Two of these walls, left and right, hang a battery tray under a quadcopter's floor plate. The datum is the floor's underside at mid-length of the wall's inner face. Floor screws (M5) come down 19 mm outboard, at ±63 mm along; the tray's top lies 294.5 mm down, with M5 threads 19 mm outboard at ±77. The tray is screwed on from above, before the walls meet the floor, which has no holes there. M5 threads also meet the inner face: a bulkhead's at 102 mm forward, 19, 139 and 259 mm down, and two tie bars' at ±70, 116 mm down, whose screws also hold a tank rail outside. A driver must reach rail screws beyond the wall, 84 mm down at ±25 and ±70. The pack's sides need air around 208 mm down. Pack and tray pull each wall with up to 120 N, in spray mist. Under the floor there is 31 mm of room outboard. Yearly need: 600.

A folded sheet joins floor and tray with no welding. I use 1.9 mm 5052, which bends well to a 2 mm inside radius, laser cut and powder coated against the mist. For 120 N this is ample.

Both flanges turn outward, 30 mm wide and 200 mm long, so the inside stays smooth for the pack. The web between them is 230 mm long to reach the bulkhead's screws. The upper flange takes two pressed-in M5 nuts. It also has two 11 mm holes straight above the lower flange's screws, so that a driver and a screw's head pass. Four more 11 mm holes in the web reach the rail's screws.

A window of 150 × 110 mm, centred 208 mm down, lets air to the pack. All holes are symmetrical fore and aft, including a spare row for the bulkhead, so one part serves left and right.

The part in build123d (millimetres):

```python
"""Bay wall. Lies on its inner face: x runs down it from the belly, y along the aircraft, and its flanges rise along z."""

import math
from build123d import *

ARM_Z = 582
SIDES = (1, -1)
CLEAR = {3: 3.4, 4: 4.5, 5: 5.5, 6: 6.6}  # ISO 273, medium
CLINCH = {3: (4.2, 6.3, 1.5), 5: (6.4, 8.7, 2.0)}  # self-clinching nuts: shank, body, height
STANDING, HANGING = (Align.CENTER, Align.CENTER, Align.MIN), (Align.CENTER, Align.CENTER, Align.MAX)
FLOOR_T = 3.04
PLATE = 2.66
CLAMP_H = 24.8
FLOOR_Z = ARM_Z - CLAMP_H
BELLY_Z = FLOOR_Z - FLOOR_T
TANK_TOP = 495
WELL_Y = 190
WELL_Z = 245
WELL_DRAFT = 1
RAIL_BOSS_X, RAIL_BOSS_Z = (-70, -25, 25, 70), 468  # where the rail's screws meet the tank: along from the wall's middle, and their height
BAY_X, BAY_Y, BAY_T, BAY_R = (-95, 135), 85, 1.9, 2  # BAY_Y is the inside of its walls
BAY_MID = sum(BAY_X) / 2
BAY_FLANGE, BAY_FLANGE_L, BAY_RELIEF, BAY_BOLT_Y, BAY_WINDOW = 30, 200, 5, 104, (150, 110, 20)
HANGER_X, ROOF_BOLT_X, TIE_X, DRIVER_HOLE = 77, 63, 70, 11  # each way from the bay's middle
BULKHEAD_BOLT = 13
BULKHEAD_BOLT_Z = (295, 415, 535)
TRAY_Z = WELL_Z + 12
TRAY_TOP = TRAY_Z + PLATE
SKID = (320, 20, 1.5)
BATTERY = (300, 140, 170)
BATTERY_Z = TRAY_TOP + SKID[2]
TIE_D = 12.7
TIE_PLAY = 1
TIE_Z = BATTERY_Z + BATTERY[2] + TIE_PLAY + TIE_D / 2


def tan(angle):
    return math.tan(math.radians(angle))


def bore(d, depth, *places):
    """Holes that go down from each place; the floor is flat."""
    with Locations(*places):
        Cylinder(d / 2, depth, align=HANGING, mode=Mode.SUBTRACT)


def facing(at, way):
    """A place whose z points the given way."""
    return Plane(at, z_dir=way).location


RAIL_WALL = WELL_Y - (TANK_TOP - RAIL_BOSS_Z) * tan(WELL_DRAFT)
BAY_H = BELLY_Z - TRAY_TOP
WALL_HOLES = [*((s * TIE_X, TIE_Z) for s in SIDES), *((s * (BAY_X[1] - BAY_MID - BULKHEAD_BOLT), z) for s in SIDES for z in BULKHEAD_BOLT_Z)]
WALL_WINDOW_Z = BATTERY_Z + BATTERY[2] / 2
RAIL_DRIVER_Z = RAIL_BOSS_Z + (RAIL_WALL - BAY_Y) * tan(WELL_DRAFT)


def channel(plane, wide, flange):
    """The section of a sheet with two flanges: its back lies along x from 0 to wide, and they rise along y."""
    with BuildSketch(plane) as section:
        Polygon((0, 0), (wide, 0), (wide, flange), (wide - BAY_T, flange), (wide - BAY_T, BAY_T), (BAY_T, BAY_T), (BAY_T, flange), (0, flange), align=None)
        fillet(section.vertices().group_by(Axis.Y)[1], BAY_R)
        fillet(section.vertices().group_by(Axis.Y)[0], BAY_R + BAY_T)
    return section.sketch


long, lift = BAY_X[1] - BAY_X[0], BAY_BOLT_Y - BAY_Y
with BuildPart() as wall:
    extrude(channel(Plane.XZ, BAY_H, BAY_FLANGE), BAY_FLANGE_L / 2, both=True)
    with Locations((BAY_H / 2, 0, 0)):
        Box(BAY_H - 2 * BAY_RELIEF, long, BAY_T, align=STANDING)
    with BuildSketch():
        with Locations((BELLY_Z - WALL_WINDOW_Z, 0)):
            RectangleRounded(BAY_WINDOW[1], BAY_WINDOW[0], BAY_WINDOW[2])  # air for the pack
    extrude(amount=BAY_T, mode=Mode.SUBTRACT)
    bore(CLEAR[5], BAY_T, *((BELLY_Z - z, y, BAY_T) for y, z in WALL_HOLES))
    bore(DRIVER_HOLE, BAY_T, *((BELLY_Z - RAIL_DRIVER_Z, x, BAY_T) for x in RAIL_BOSS_X))
    bore(CLINCH[5][0], BAY_T, *(facing((0, s * ROOF_BOLT_X, lift), (-1, 0, 0)) for s in SIDES))
    bore(DRIVER_HOLE, BAY_T, *(facing((0, s * HANGER_X, lift), (-1, 0, 0)) for s in SIDES))
    bore(CLEAR[5], BAY_T, *(facing((BAY_H, s * HANGER_X, lift), (1, 0, 0)) for s in SIDES))

result = wall.part
```
